In a floor robot this part leads clean air from the dust drawer's filter to the fan. Datum: the fan's axis; x right, y forward, z up from the flat chassis floor. Sizes in mm.

- The floor closes it below, on 1.5 foam squeezed to 1.
- Fan underside at z = 29, inlet 26 across, on 3 foam squeezed to 2. The fan's case reaches to x = 34.2. Carry two fan ears at (29, ±30).
- The drawer slides in along y. Its window is y = -24 to 26, z = 6 to 40. The seal, 4 wider all round, needs a flat seat from (42.5, 32) to (40.3, -30), turned 2 degrees so that it closes only at the end.
- A drawer rail runs over that seat, its underside at z = 48.5. This part is the only track under it, and bears half the full drawer, some 4 N. A drawer wall is at y = -42.
- Chassis bosses, top z = 7: (-27.2, 27), (-27.2, -3), (35, 40.4). All screws are thread-forming, 2.6 x 8.
- A post 7 across stands at (-37, 10.5). The floor ends at radius 140 round (81, 77).
- Suction 6 kPa. Keep fingers off the impeller.
- 100,000 a year.

Two heights clash: the fan sits 29 mm up, but the drawer's seal reaches 44 mm. So the duct is a low box, roof at z = 27, with a thin tower along the drawer's side. The tower is 6.6 mm deep at its foot and 5.6 at the top, which leaves 0.9 mm to the fan's case. It ends at 48.3 mm, just under the rail, which slides on it; 4 N on the window's six bars is only 4 / (6 x 1.6²) = 0.3 MPa.

ABS walls 1.6 mm thick are enough: 6 kPa on a roof of 65 x 76 mm gives about 0.36 x 0.006 x 65² / 1.6² = 3.6 MPa. The hole in it at most doubles that, and 7 MPa is still far below the 40 or so that ABS bears. The part is open below, so it draws off one core. Only the window needs a slide. But the steel below the three ears draws down, and a wall that leans in all the way from foot to roof catches it: its outside is 0.06 mm wider at the foot than at the ear, 6 mm up. So under each ear a thin pad on the wall leans 0.6 degrees the other way. It stands 0.04 mm proud of the wall at the foot and 0.16 at the ear, and its sides flare by 3 degrees toward the foot, where the halves of the mould shut on each other.

The window is seven slots, 5.8 mm wide, with 1.6 mm bars as a finger guard. Below the roof alone they open 7 x 5.8 x 19 = 770 mm², more than the fan's 530 mm² inlet, so the bars don't throttle it. The roof's hole is 30 mm across, which clears the inlet.

The left rear corner is cut off to stay on the flat floor. Three ears 2 mm thick meet the chassis bosses, and two bosses on the roof carry two of the fan's ears.

The model, in CadQuery:

```python
"""Fan duct. The clean-air chamber between the filter and the fan's inlet; the chassis is its floor.
Drawn from the robot's origin: the brief's datum lies at (-81, -77, 13). The box is the brief's drawer."""

import math
import cadquery as cq

WALL = 2  # ears
THIN = 1.6  # the duct's walls, and the bars of its window
DRAFT = 0.6  # degrees
SHUT_OFF = 3  # degrees, of edges along which the halves of the mould shut on each other
THIN_COVE = 0.8
LEAD_IN = 0.3
BOSS_D, PILOT_D, CLEAR_D = 5.8, 2.05, 2.9
BELLY_Z = 10
FLOOR_Z = BELLY_Z + 3
BOX_X = (-36.5, 106)
WEDGE, WEDGE_Y = 2, (-45, -107)  # box and duct close in by these degrees, so that their gasket is squeezed only as the box comes home
RAIL_Z = 61.3
FOAM_GAP = 1
VENT_Y, VENT_Z = (-101, -51), (19, 53)  # the filter's window
FAN = (-81, -77)
FAN_Z = (42, 60)
FAN_INLET_D = 26
FAN_SCREWS = [(-52, -47), (-52, -107), (-118, -66.5)]
DUCT_X, DUCT_Y, DUCT_ROOF_Z = (-104, BOX_X[0] - 2), (-117, -41), 40
DUCT_SCREWS = [(-108.2, -50), (-108.2, -80), (-46, -36.6)]
DUCT_FOOT_Z, DUCT_EAR_Z, DUCT_TOWER, GUARD_SLOTS = FLOOR_Z + FOAM_GAP, 20, 6.6, 7


def poly(points, r, x_min=-math.inf):
    """A closed outline, whose corners to the right of x_min are rounded."""
    wire = cq.Wire.makePolygon([cq.Vector(x, y, 0) for x, y in points], close=True)
    return wire.fillet2D(r, [v for v in wire.Vertices() if v.X > x_min])


def grown(outline, by):
    return outline.offset2D(by, "intersection")[0]


def pull(outline, start, end, r=0):
    """Extrudes an outline upward with draft from start, where it is widest, to end, whose edges r rounds."""
    solid = cq.Solid.extrudeLinear(outline, [], cq.Vector(0, 0, end - start), DRAFT)
    body = cq.Workplane(obj=solid).translate((0, 0, start))
    return body.faces(">Z").edges().fillet(r) if r else body


def cone(d, top, depth, centre, draft=DRAFT):
    """A round boss or bore that narrows downward from top."""
    r = d / 2
    return cq.Workplane(
        obj=cq.Solid.makeCone(
            r, r - depth * math.tan(math.radians(draft)), depth, cq.Vector(*centre, top), cq.Vector(0, 0, -1)
        )
    )


def wedge(y):
    """How far the gasket's seats stand to the right at y."""
    return (y - WEDGE_Y[0]) * math.tan(math.radians(WEDGE))


def duct_face(behind=0):
    return [(DUCT_X[1] + wedge(y) - behind, y) for y in DUCT_Y]


def duct_outline(r=2):
    return poly([*duct_face(), (DUCT_X[0], DUCT_Y[1]), (DUCT_X[0], -90), (-77, DUCT_Y[0])], r)


def tower_outline(r, x_min=-math.inf):
    return poly([*duct_face(), *duct_face(DUCT_TOWER)[::-1]], r, x_min)


def duct_ears(start, end, by=0, draft=0):
    *left, (x, y) = DUCT_SCREWS
    long, wide = 10 + 2 * by, 7 + 2 * by
    return (
        cq.Workplane("XY", origin=(0, 0, start))
        .pushPoints([(u + 1.5, v) for u, v in left])
        .slot2D(long, wide)
        .pushPoints([(x, y - 1.5)])
        .slot2D(long, wide, 90)
        .extrude(end - start, taper=draft)
    )


w, foot = THIN, DUCT_FOOT_Z
duct = pull(duct_outline(), foot, DUCT_ROOF_Z).union(pull(tower_outline(2, DUCT_X[1] - 3), foot, RAIL_Z))
duct = duct.edges(
    cq.selectors.NearestToPointSelector((DUCT_X[1] - DUCT_TOWER, FAN[1], DUCT_ROOF_Z))
).fillet(THIN_COVE)
duct = duct.union(duct_ears(DUCT_EAR_Z, DUCT_EAR_Z + WALL))

# pads on the wall under the ears, which lean out toward the ear, so that the steel there draws down
pad_h = DUCT_EAR_Z - foot
pads = duct_ears(foot, DUCT_EAR_Z, pad_h * math.tan(math.radians(SHUT_OFF)), SHUT_OFF)
pads = pads.intersect(pull(grown(duct_outline(), 0.1), 0, pad_h).mirror("XY").translate((0, 0, DUCT_EAR_Z)))
duct = duct.union(pads)

duct = duct.cut(pull(grown(duct_outline(3), -w), foot, DUCT_ROOF_Z - w, THIN_COVE))
duct = duct.cut(pull(grown(tower_outline(3), -w), foot, RAIL_Z - w, THIN_COVE))

for screw in FAN_SCREWS[:2]:
    duct = duct.union(cone(BOSS_D, DUCT_ROOF_Z - 1, DUCT_ROOF_Z - 1 - (FAN_Z[0] - 8), screw))
    duct = duct.union(
        cq.Workplane("XY", origin=(*screw, DUCT_ROOF_Z)).circle(BOSS_D / 2).extrude(FAN_Z[0] - DUCT_ROOF_Z)
    )
    duct = duct.cut(cone(PILOT_D, FAN_Z[0], 6.8, screw))
    duct = duct.cut(cone(PILOT_D + 2 * LEAD_IN, FAN_Z[0], LEAD_IN + 0.05, screw, 45))

duct = duct.cut(cq.Workplane("XY", origin=(*FAN, DUCT_ROOF_Z - w)).circle((FAN_INLET_D + 4) / 2).extrude(w))
duct = duct.cut(
    cq.Workplane("XY", origin=(0, 0, DUCT_EAR_Z)).pushPoints(DUCT_SCREWS).circle(CLEAR_D / 2).extrude(WALL)
)

# The window toward the box, with bars that keep fingers and litter from the impeller.
pitch = (VENT_Y[1] - VENT_Y[0] + THIN) / GUARD_SLOTS
for y in [VENT_Y[0] + k * pitch for k in range(GUARD_SLOTS)]:
    x0, x1 = DUCT_X[1] + wedge(y) - 2.6, DUCT_X[1] + 1
    duct = duct.cut(
        cq.Workplane("XY")
        .box(x1 - x0, pitch - THIN, VENT_Z[1] - VENT_Z[0], centered=False)
        .edges("|X")
        .fillet(1)
        .translate((x0, y, VENT_Z[0]))
    )

result = duct
```
